Each of a scrubbing robot's two brushes needs a hub between gear motor and brush, so 6,000 a year. Heights count upward from the brush's back. The 16 mm shaft has a 5 × 5 × 16 key, a shoulder at +19 and its tip at -5.5, with an M8 thread for a screw and a 24 mm washer, 2 thick. The brush weighs 0.7 kg and has a steel ring in its back, a hexagon socket 46.5 across flats and 16 deep, and a mouth that flares to 54. A cleaner slides it under the machine, perhaps 6 mm off centre, and the hub comes down onto it; no tools are allowed. The hub turns at 270 rpm with 4.5 N m, and 12 N m when the brush jams. It runs in water and detergent. The deck above starts at +22, and the heads of the gear motor's screws hang from it down to +16, over the flange's rim.

Torque and holding are separate jobs here. A hexagon, 46 across flats and 14 deep, turns the brush; magnets only keep it up. Three bought pot magnets of 40 N sit in pockets in the flange and hold 120 N against 7 N of brush. They lie opposite the hexagon's flats, where there is room for them.

The hexagon's end is coned down to 42 mm. Against the brush's 54 mm mouth that catches a brush lying 6 mm off. The cone centres the brush but does not line up the flats: the hub has to turn before the hexagon drops in and the magnets snap the brush on.

The body is round, so it is turned from 6061-T6 bar, and the hexagon is milled after. Aluminium stands up to water and neutral detergent, but not to a strongly alkaline one, which the robot's manual must forbid. It is strong enough at the key: 12 N m at 8 mm is 1,500 N, on 2 × 11 mm of key side 68 MPa.

An 80 mm flange, 10 thick, seats the brush. The 36 mm neck ends at +19 on the shaft's shoulder. The washer's recess ends at -6, half a millimetre past the shaft's tip, so the screw clamps the hub and not the shaft.

CAD program (CadQuery, mm):

```python
"""Brush hub. Its flange's underside, on which the brush seats, is z = 0."""

import math
import cadquery as cq

CLEAR = {3: 3.4, 4: 4.5, 5: 5.5, 6: 6.6, 8: 9}  # clearance holes, ISO 273 medium
LEAD_IN = 0.5
SHAFT_D = 16
KEY = (5, 16)
KEYWAY = 2.3
HUB_D, HUB_FLANGE, HUB_NECK, HUB_HEX, HUB_SPIGOT, HUB_SEAT = 80, 10, (36, 19), 46, 14, (26, -6)
HUB_TIP = 42
MAGNET, MAGNET_STUD, MAGNET_R, MAGNET_TURNS = (13, 4.5), (3, 10), 32, (30, 150, 270)


def cos(a):
    return math.cos(math.radians(a))


def turned(points):
    """The solid of a half section in (radius, z)."""
    return cq.Workplane("XZ").polyline(points).close().revolve(360, (0, 0), (0, 1))


MAGNET_POCKET = MAGNET[0] + 0.5

(neck, top), (seat, floor) = HUB_NECK, HUB_SEAT

body = turned([
    (0, 0),
    (HUB_D / 2, 0),
    (HUB_D / 2, HUB_FLANGE - 1),
    (HUB_D / 2 - 1, HUB_FLANGE),
    (neck / 2, HUB_FLANGE),
    (neck / 2, top - 1),
    (neck / 2 - 1, top),
    (0, top),
])
spigot = (
    cq.Workplane("XY")
    .polygon(6, HUB_HEX / cos(30))
    .extrude(-HUB_SPIGOT)
    .cut(turned([(HUB_TIP / 2, -HUB_SPIGOT), (HUB_TIP / 2 + 8, -HUB_SPIGOT), (HUB_TIP / 2 + 8, 8 - HUB_SPIGOT)]))
)
bore = turned([
    (0, -HUB_SPIGOT),
    (seat / 2, -HUB_SPIGOT),
    (seat / 2, floor),
    (SHAFT_D / 2, floor),
    (SHAFT_D / 2, top - LEAD_IN),
    (SHAFT_D / 2 + LEAD_IN, top),
    (0, top),
])
keyway = cq.Workplane("XY").box(2 * KEYWAY, KEY[0], 60).translate((SHAFT_D / 2, 0, 0))  # keyway, DIN 6885

magnets = cq.Workplane("XY").polarArray(MAGNET_R, MAGNET_TURNS[0], 360, len(MAGNET_TURNS))
pockets = magnets.circle(MAGNET_POCKET / 2).extrude(MAGNET[1])
studs = magnets.circle(CLEAR[MAGNET_STUD[0]] / 2).extrude(HUB_FLANGE)

result = body.union(spigot).cut(bore).cut(keyway).cut(pockets).cut(studs)
```
